At the end of a monitor arm, this part turns on an upright pivot and carries the ball joint that lets the screen tilt and turn.

- Datum: pivot axis, z = 0 at the lower bearing face (24 mm washer).
- A 15.95 mm steel pin stands 38 mm up into the part. An M6 × 100 bolt passes down through it to a nut seated 39 mm below z = 0; head and washers are 9.7 mm high.
- The joint's axis is level at z = 33. Its centre is 81 mm in front of the pivot.
- A plastic ring, 33.5 to 37.5 mm in radius, needs a spherical seat of 66 mm radius about that centre.
- A steel disc is clamped 30.5 mm in front of the pivot by an M6 × 16 screw, through 4.6 mm of disc and washer.
- The screen's cup moves between them: back radius 64 mm, with a 38 mm opening. It must tilt 10° each way, then stop.
- A plastic disc, sprung off the steel one, presses the cup onto the ring. Its 12 mm bore lies on the joint's axis, 26.4 to 29.6 mm in front of the pivot, and whatever carries the steel disc must pass through it.
- Load: 108 N at the joint's centre.
- 20,000 a year, indoors.

The part is a barrel that grows into a dish, with a boss in the dish's middle. It is die cast in A380, since no simple blank gives all three.

The weight puts 108 N × 81 mm = 8.7 N m on the pivot. The pin takes this in a bore finished to 16 mm and 39 mm deep. The bolt's seat is sunk 10 mm, so its head does not stand out.

The dish is 3.5 mm thick and 40 mm in radius. Its spherical seat ends in a low lip just outside the ring, which keeps the ring centred.

The boss serves as clamp and stop. It is 11.5 mm across at its face and about 12.3 mm where the cup passes, so the cup's opening meets it at 11.7° of tilt. At the back of the plastic disc, 4.1 mm behind its face, it is 11.76 mm across and clears the 12 mm bore by 0.24 mm. The M6 thread is 16 mm deep and holds 11.4 mm of screw. A pocket around the boss keeps the casting from being solid there.

Powder coat covers the outside, with the fits and the boss masked: on the boss it would take up most of the 0.24 mm.

The part in CadQuery (millimetres):

```python
"""Head guide. A barrel on the last pivot, with the dish that seats the bearing ring"""

from math import radians, sqrt, tan
import cadquery as cq

DRAFT, CORE_DRAFT, CORNER_R = 2, 1.8, 0.8
BARREL_R, NECK_R, BARREL_H, CROWN_R = 13, 12, 54.5, 7
PIN_D = 16
BORE_DEPTH, CORE_D, FLOOR = 39, 15.2, 3.5
BOLT_HOLE = 6.6
SEAT_D = 13.2
SEAT_DEPTH = 10
LINK_MID = 27
PLATE_T = 2
CUP_R = 62
CUP_CENTRE = 40
BACKING_Z = -10.5
RING_RADII = (33.5, 37.5)
RING_T = 2
HEAD_X, HEAD_Z, DISH_R, DISH_T, DISH_LIP, GUIDE_BOSS_D, GUIDE_THREAD = 41, 33, 40, 3.5, -13, 11.5, 16
CUP = cq.Plane(origin=(HEAD_X, 0, HEAD_Z), xDir=(0, 1, 0), normal=(1, 0, 0))


def cored(d, depth, draft=CORE_DRAFT, corner=CORNER_R):
    """A tapered core that enters at z = 0 and goes down."""
    foot = (d / 2 - depth * tan(radians(draft)), -depth)
    core = (
        cq.Workplane("XZ")
        .polyline([(0, 0), (d / 2, 0), foot, (0, -depth)])
        .close()
        .revolve(360, (0, 0, 0), (0, 1, 0))
    )
    return core.edges("<Z").fillet(corner) if corner else core


def bulged(z0, r0, z1, r1, mid, r_mid, crown):
    """Outline of the barrel: widest at mid, with a rounded top."""
    widest = cq.Vector(r_mid, mid)
    low = cq.Edge.makeTangentArc(widest, cq.Vector(-0.02, -1), cq.Vector(r0, z0)).positionAt(0.5)
    high = cq.Edge.makeTangentArc(widest, cq.Vector(-0.02, 1), cq.Vector(r1, z1)).positionAt(0.5)
    return (
        cq.Sketch()
        .segment((-r0, z0), (r0, z0))
        .arc((r0, z0), (low.x, low.y), (r_mid, mid))
        .arc((r_mid, mid), (high.x, high.y), (r1, z1))
        .segment((r1, z1), (-r1, z1))
        .arc((-r1, z1), (-high.x, high.y), (-r_mid, mid))
        .arc((-r_mid, mid), (-low.x, low.y), (-r0, z0))
        .assemble()
        .vertices(">Y")
        .fillet(crown)
        .reset()
    )


def flared(sketch, x, z, length, draft):
    """A solid that starts from a sketch at (x, 0, z) and widens along +x."""
    start = sketch.reset().wires().val()
    end = start.offset2D(length * tan(radians(draft)), "intersection")[0]
    solid = cq.Solid.makeLoft([start, end.moved(cq.Location((0, 0, length)))])
    return solid.moved(cq.Plane.named("YZ", (x, 0, z)).location)


def on_sphere(radius, r):
    """The point (r, z) of a sphere about the cup's centre."""
    return r, CUP_CENTRE - sqrt(radius**2 - r**2)


def dished(radius, r, rim):
    """A solid on the cup's axis, from a sphere up to the lip of the dish."""
    return (
        cq.Workplane(cq.Plane(origin=(HEAD_X, 0, HEAD_Z), xDir=(0, 1, 0), normal=(0, 0, -1)))
        .moveTo(*on_sphere(radius, 0))
        .threePointArc(on_sphere(radius, r / 2), on_sphere(radius, r))
        .lineTo(rim, DISH_LIP)
        .lineTo(0, DISH_LIP)
        .close()
        .revolve(360, (0, 0, 0), (0, 1, 0))
    )


machined = True

seat, boss, floor = CUP_R + PLATE_T + RING_T, GUIDE_BOSS_D / 2, NECK_R - 1
barrel = bulged(1, NECK_R, BARREL_H, NECK_R - 0.7, LINK_MID, BARREL_R - 0.4, CROWN_R)
half_barrel = (
    barrel.copy()
    .reset()
    .push([(BARREL_R, BARREL_H / 2)])
    .rect(2 * BARREL_R, 2 * BARREL_H, mode="i")
    .reset()
)
guide = (
    cq.Workplane(obj=flared(barrel, 0, 0, HEAD_X + DISH_LIP - 1, 1.2))
    .union(cq.Workplane("YZ").placeSketch(half_barrel).revolve(180, (0, 0, 0), (0, 1, 0)))
    .union(cq.Workplane("XY").circle(NECK_R - 0.5).extrude(1.5))
    .union(dished(seat + DISH_T, DISH_R - 0.2, DISH_R))
)

# Bowl, a pocket in it, and the boss for the backing disc
pocket = cq.Sketch().rect(2 * (NECK_R - 3), BARREL_H - 12).vertices().fillet(4)
boss_h = HEAD_X + BACKING_Z - floor
guide = (
    guide.cut(dished(seat, RING_RADII[1] + 0.1, RING_RADII[1] + 0.3))
    .cut(cq.Workplane(obj=flared(pocket, floor, BARREL_H / 2 + 1.5, HEAD_X + DISH_LIP - floor, 2 * DRAFT)))
    .union(
        cq.Workplane(
            obj=cq.Solid.makeCone(
                boss + boss_h * tan(radians(CORE_DRAFT)),
                boss,
                boss_h,
                cq.Vector(floor, 0, HEAD_Z),
                cq.Vector(1, 0, 0),
            )
        )
    )
)
guide = guide.edges(
    cq.selectors.BoxSelector((floor - 0.3, -NECK_R, 0), (floor + 0.3, NECK_R, BARREL_H), boundingbox=True)
).fillet(CORNER_R)

thread_core = cored(4.6, GUIDE_THREAD).val().moved(CUP.location * cq.Location((0, 0, BACKING_Z)))
guide = (
    guide.cut(cq.Workplane(obj=thread_core))
    .cut(cored(CORE_D, BARREL_H - SEAT_DEPTH - FLOOR).rotate((0, 0, 0), (1, 0, 0), 180))
    .cut(cored(SEAT_D, SEAT_DEPTH + 1, DRAFT, 0).translate((0, 0, BARREL_H + 1)))
)
if machined:
    guide = (
        guide.cut(cq.Workplane("XY").circle(PIN_D / 2).extrude(BORE_DEPTH))
        .cut(cq.Workplane("XY").circle(BOLT_HOLE / 2).extrude(BARREL_H))
        .cut(cq.Workplane(CUP).workplane(offset=BACKING_Z).circle(3).extrude(-GUIDE_THREAD))  # M6
    )

result = guide
```
